Please design the cover for a single-use culture dish. It lies loose on the dish, lets gas in, keeps settling dust out and is lifted off with gloved fingers. Take the dish's rim plane and axis as datum.

The rim is level, 89.2 mm outside and 87.4 mm inside, with 0.2 mm rounded edges; the wall below tapers in at 2°. Standard lids are 1 to 3 mm wider inside than the dish and 6 to 10.5 mm high. Leave the wall bare from 9 mm below the rim.

Another dish stands on top, on a foot ring 85.2 mm outside, 0.5 mm wide and 1 mm high, with one 10° break. It must not slide more than 1 mm off centre or cling when wet, and its floor must stay clear. A full stack presses with 3.2 N.

A pen leaning on the edge must not uncover the dish anywhere. Users look through it at 37 °C in humid air, and it is irradiated before sale. Volume is 500,000 a year, at throwaway cost.

Condensate could seal a flat lid to a level rim, so six ribs under the ceiling hold it 0.2 mm up. Pressed with a pen between two ribs, the lid rocks 1.9° and the far skirt rises 2.9 mm of its 7.3 mm overlap; ribs 0.5 mm high would let it open. About 2 N on the extreme edge, outside the rim, still can, and 1.4 N is enough when the lid sits fully over to that side.

The ribs start 43 mm from the axis and run into the skirt, so they meet the rim wherever the 0.8 mm of side play puts the lid. A chamfer inside the mouth guides it on.

On top, a ring 86.4 mm inside and 0.8 mm high catches the next dish's foot but stays 0.2 mm below its floor. One break in it, with the one in the foot, lets air in.

It is injection moulded in clear medical polystyrene, cheap at this volume, with 0.9 mm walls and 2° of draft. A small flat keeps the gate scar below the lip.

The part in CadQuery (millimetres):

```python
"""Lid. Origin: the middle of the skirt's mouth."""

import cadquery as cq
from math import cos, pi, radians, sin, tan

WALL = 0.9
DRAFT = 2
INSIDE_R = 0.4  # where a wall meets the floor or the ceiling
OUTSIDE_R = 0.8
EDGE_R = 0.2  # rings, ribs and free edges, which must cut neither glove nor bag
RING_W = 0.5  # foot ring and stacking rim at the root, thin enough to leave no sink
BREAK = 10  # degrees; one break in each ring lets the air out of a stack
DOT_D = 1.6  # a dot at each break
DOT_DEPTH = 0.15  # sunk, so that no foot rides on it
DOT_R = 41.5
BEVEL = 45  # flanks of dots and vent ribs
LID_D = 93.5  # over the lip
LID_H = 8.4  # from the mouth to the top face
LIP_W = 0.2
LIP_H = 1.2
LEAD_IN_W = 0.5  # chamfer inside the mouth
LEAD_IN_H = 0.8
GATE_FLAT_DRAFT = 1  # a flat takes off the lip at the gate, so that the scar lies below it
STACK_D = 86.4  # inside the stacking rim
STACK_H = 0.8
STACK_BREAK_ANGLE = 150  # midway between two vent ribs
VENTS = 6
VENT_W = 0.8
VENT_L = 3  # ends inside the skirt's wall
VENT_R = 43  # where the ribs begin
VENT_GAP = 0.2
SLOPE = tan(radians(DRAFT))
CEILING = LID_H - WALL


def round_corners(sketch, radius, *points):
    """Fillet the sketch's vertices at these points."""
    for point in points:
        sketch.vertices(cq.selectors.NearestToPointSelector((*point, 0))).fillet(radius).reset()


def level(z, reach=LID_D):
    """Selector of the edges that lie flat at this height, within this reach of the axis."""
    return cq.selectors.BoxSelector(
        (-reach, -reach, z - 0.05), (reach, reach, z + 0.05), boundingbox=True
    )


def broken_ring(workplane, diameter, break_angle):
    """Outline of a ring on this mean diameter, with round ends at its break."""

    def at(radius, angle):
        return (radius * cos(radians(angle)), radius * sin(radians(angle)))

    inner, outer = (diameter - RING_W) / 2, (diameter + RING_W) / 2
    start, middle, end = break_angle + BREAK / 2, break_angle + 180, break_angle - BREAK / 2
    return (
        workplane.moveTo(*at(outer, start))
        .threePointArc(at(outer, middle), at(outer, end))
        .tangentArcPoint(at(inner, end), relative=False)
        .threePointArc(at(inner, middle), at(inner, start))
        .tangentArcPoint(at(outer, start), relative=False)
        .close()
    )


skirt_r = LID_D / 2 - LIP_W
bore_r = skirt_r - WALL
corner = (bore_r - CEILING * SLOPE, CEILING)
lead_in = [(bore_r - LEAD_IN_H * SLOPE, LEAD_IN_H), (bore_r + LEAD_IN_W, 0)]
lip = [(LID_D / 2 - LIP_H * SLOPE, LIP_H), (skirt_r - (LIP_H + LIP_W) * SLOPE, LIP_H + LIP_W)]
shoulder = (skirt_r - LID_H * SLOPE, LID_H)
top = cq.Workplane("XY", origin=(0, 0, LID_H))
rib = (
    cq.Workplane("XY")
    .slot2D(VENT_L, VENT_W)
    .extrude(-VENT_GAP, taper=BEVEL)
    .faces("<Z")
    .edges()
    .fillet(EDGE_R)
)

# Top, skirt, lip and lead-in
section = cq.Sketch().polygon(
    [(0, CEILING), corner, *lead_in, (LID_D / 2, 0), *lip, shoulder, (0, LID_H), (0, CEILING)]
)
round_corners(section, OUTSIDE_R, shoulder)
round_corners(section, INSIDE_R, corner)
round_corners(section, EDGE_R, *lead_in, *lip)
lid = cq.Workplane("XZ").placeSketch(section).revolve(360, (0, 0, 0), (0, 1, 0))

# Gate flat, then the mouth's outer edge all round
gate = cq.Plane(
    origin=(-skirt_r, 0, 0), xDir=(0, 1, 0), normal=(-1, 0, tan(radians(GATE_FLAT_DRAFT)))
)
lid = lid.cut(cq.Workplane(gate).rect(LID_D, LID_D).extrude(LIP_H))
lid = lid.faces("<Z").wires(cq.selectors.LengthNthSelector(-1)).edges().fillet(EDGE_R)

# Vent ribs, run into the skirt so that they span the base's rim wherever the lid sits
ribs = (
    cq.Workplane("XY", origin=(0, 0, CEILING))
    .polarArray(VENT_R + VENT_L / 2, 0, 360, VENTS)
    .eachpoint(lambda location: rib.val().moved(location), True)
)
lid = (
    lid.union(ribs)
    .edges(level(CEILING))
    .filter(lambda edge: edge.Length() < VENT_L)  # not the ceiling's own rim
    .fillet(EDGE_R)
)

# Stacking rim, rounded at root and tip
rim = broken_ring(top, STACK_D + RING_W, STACK_BREAK_ANGLE).extrude(STACK_H, taper=DRAFT)
rim_reach = STACK_D / 2 + 2 * RING_W
lid = (
    lid.union(rim)
    .edges(level(LID_H, rim_reach) + level(LID_H + STACK_H, rim_reach))
    .fillet(EDGE_R)
)

# Dot
dot = (
    top.polarArray(DOT_R, STACK_BREAK_ANGLE, 360, 1)
    .circle(DOT_D / 2)
    .extrude(-DOT_DEPTH, taper=BEVEL)
)
lid = (
    lid.cut(dot)
    .edges(level(LID_H - DOT_DEPTH))
    .filter(lambda edge: edge.Length() < pi * DOT_D)
    .fillet(INSIDE_R)
)

result = lid
```
